- Purpose: carries a drone propeller's thrust from the rotor disc to the bearings. Heights are from the arm's face, toward the propeller.
- Bearings: two inner rings of 17 mm bore, at 2–7 and 9.5–14.5.
- Rotor disc: 17.2 mm bore at 14.5–18.5. Above it four recesses, 6 wide, reach radius 13 from a 17.4 mm middle. The disc's face is at 22.95. The shaft enters from the propeller side.
- End cap: fills the lower bore up to 2.9, must not touch the shaft endwise, and has a 7.2 mm boss up to 5.5. Four M2.5 screws on a 12 mm circle reach 8.5.
- Propeller: 10 mm centre bore, and four M3 on 20 mm, 4 deep, in line with the recesses. These screws must not pull the shaft upward.
- Loads: 2.4 kN clamp plus 91 N thrust.
- Low mass; 1,500 a year.

Clamp and thrust together pull with 2.49 kN. The thinnest section, a relief 16.4 outside and 10 inside, has 133 mm²: 19 MPa. That allows 7075-T6, at about a third of the mass of steel.

The journal is turned to 17 h6 and slips through the disc's 17.2 bore. Above it a 17.18 seat centres the shaft, with retaining compound instead of a press fit, so the disc isn't stretched.

The head is milled to four lugs, 4.5 high and 5.8 wide. They bear on the recess floors and stop the shaft turning, and each holds an M3 thread. The head ends at 23, 0.05 above the disc, so the propeller seats on it and its M3 screws can't draw the shaft up.

The lower end stops at 3.3, 0.4 short of the cap, so the screws clamp the bearings and not the shaft. A 7.5 bore takes the cap's boss. The M2.5 threads run 7.2 deep.

The model, in build123d:

```python
"""Shaft."""

import math
from build123d import *

MOTOR_H = 23
LEAD_IN = 0.3
BEARING_BORE = 17
BEARING_W = 5
LOWER_BEARING_Z = 2
STEP_Z = LOWER_BEARING_Z + BEARING_W
SPACER_L = 2.5
UPPER_BEARING_Z = STEP_Z + SPACER_L
HUB_END = UPPER_BEARING_Z + BEARING_W
M3 = 3
HUB_SHOULDER_Z = HUB_END
BOSS_D = 29
PROP_BORE = 10
PROP_BORE_DEPTH = 11
PROP_M3_PCD = 20
LUGS = 4
LUG_W = 6
LUG_H = 4.5
LUG_Z = MOTOR_H - LUG_H
LUG_ROOT_R = 2.2
LUG_PLAY = 0.1  # the seat centres the shaft; the lugs take thrust and stop it turning
JOURNAL_D = BEARING_BORE
HUB_BORE = 17.2  # the journal passes freely
HUB_SEAT_D = HUB_BORE - 0.02  # close fit, bonded with retaining compound, which leaves the hub free of hoop stress
RECESS_D = 17.4  # between the lugs
RELIEF_D = 16.4
RELIEF_W = 1.2
SHAFT_BORE = 7.5
CAP_PILOT_H = 0.9
CLAMP_GAP = 0.4  # the pilot stays clear of the shaft with the narrowest bearings, so the screws, at 0.3 N m, clamp the inner rings with 2.4 kN
SHAFT_Z = LOWER_BEARING_Z + CAP_PILOT_H + CLAMP_GAP
CAP_SCREWS = 4
CAP_PCD = 12
SCREW_D = 2.5
SCREW_CORE = 2.05
CAP_THREAD = 7.2  # to the tap's tip: 6.3 of full thread, and the screws go in 5.2
CAP_DRILL = 8


def lug_outline(play=0.0):
    """The recess in the disc; less play, the shaft's head."""
    with BuildSketch() as head:
        Circle(RECESS_D / 2 - play)
        with PolarLocations(PROP_M3_PCD / 4, LUGS):
            SlotCenterToCenter(PROP_M3_PCD / 2, LUG_W - 2 * play)
        fillet([v for v in head.vertices() if math.hypot(v.X, v.Y) < PROP_M3_PCD / 2], LUG_ROOT_R + play)
    return head.sketch


def shaft_profile():
    """Half section of the turned shaft, as (radius, z)."""
    r, seat, c, head, floor = JOURNAL_D / 2, HUB_SEAT_D / 2, LEAD_IN, BOSS_D / 2 - 1, MOTOR_H - PROP_BORE_DEPTH
    return [
        (SHAFT_BORE / 2, SHAFT_Z), (r - c, SHAFT_Z), (r, SHAFT_Z + c), (r, HUB_SHOULDER_Z), (seat, HUB_SHOULDER_Z + c),
        (seat, LUG_Z - RELIEF_W), (RELIEF_D / 2, LUG_Z - RELIEF_W), (RELIEF_D / 2, LUG_Z), (head, LUG_Z), (head, MOTOR_H),
        (PROP_BORE / 2 + c, MOTOR_H), (PROP_BORE / 2, MOTOR_H - c), (PROP_BORE / 2, floor), (SHAFT_BORE / 2, floor),
    ]


head = lug_outline(LUG_PLAY)
with BuildPart() as shaft:
    with BuildSketch(Plane.XZ):
        Polygon(*shaft_profile(), align=None)
    revolve(axis=Axis.Z)
    with BuildSketch(Plane.XY.offset(LUG_Z)):
        Circle(BOSS_D / 2)
        add(head, mode=Mode.SUBTRACT)
        with PolarLocations(PROP_M3_PCD / 2, LUGS):
            Circle(M3 / 2)
    extrude(amount=LUG_H, mode=Mode.SUBTRACT)
    for d, depth in ((SCREW_D, CAP_THREAD), (SCREW_CORE, CAP_DRILL)):
        with BuildSketch(Plane.XY.offset(SHAFT_Z)):
            with PolarLocations(CAP_PCD / 2, CAP_SCREWS):
                Circle(d / 2)
        extrude(amount=depth, mode=Mode.SUBTRACT)

result = shaft.part
```
